A small plate is needed on top of a steel post, to carry an emergency stop enclosure.

- Post: 40 mm square tube with a 4 mm wall, centred below.
- Enclosure: 80 x 80 mm base with a 3 mm floor. It has two 4.5 mm holes, 30 mm either side of the centre, for M4 x 10 screws put in from inside.
- Its cable gland, 22 mm across the corners, hangs from the middle of the base into the post.
- People press and lean on the button, 90 mm above the plate, with up to 300 N sideways.
- Hands touch the edges.
- 20 a year, painted together with the post.

The enclosure's screws come from inside and there is little room for nuts beside the post, so the plate itself is tapped. At 4 mm thick it gives M4 nearly six turns, and a 10 mm screw passes right through. 300 N at 90 mm is 27 N m, or about 0.4 kN on the more loaded screw, which that thread carries.

The outline matches the enclosure, 80 x 80 mm with 5 mm corners, so no edge stands out. The threads lie 10 mm outside the post's faces, clear of its weld.

A 26 mm hole in the middle lets the 22 mm gland through and still lies inside the tube's 32 mm opening, so the post covers it. The plate is S235 like the post it is welded to, laser cut, tapped, and tumbled to take off the sharp edges before painting.

CAD program (CadQuery, mm):

```python
"""Post head."""

import cadquery as cq

STOP_SIZE = (80, 80, 58)
STOP_SCREWS = 60
POST_HEAD_THICK = 4
POST_HEAD_HOLE = 26


result = (
    cq.Workplane("XY")
    .rect(*STOP_SIZE[:2])
    .extrude(POST_HEAD_THICK)
    .edges("|Z")
    .fillet(5)
    .faces(">Z")
    .workplane(origin=(0, 0, POST_HEAD_THICK))
    .hole(POST_HEAD_HOLE)
    .polarArray(STOP_SCREWS / 2, 0, 360, 2)
    .hole(4)
)
```
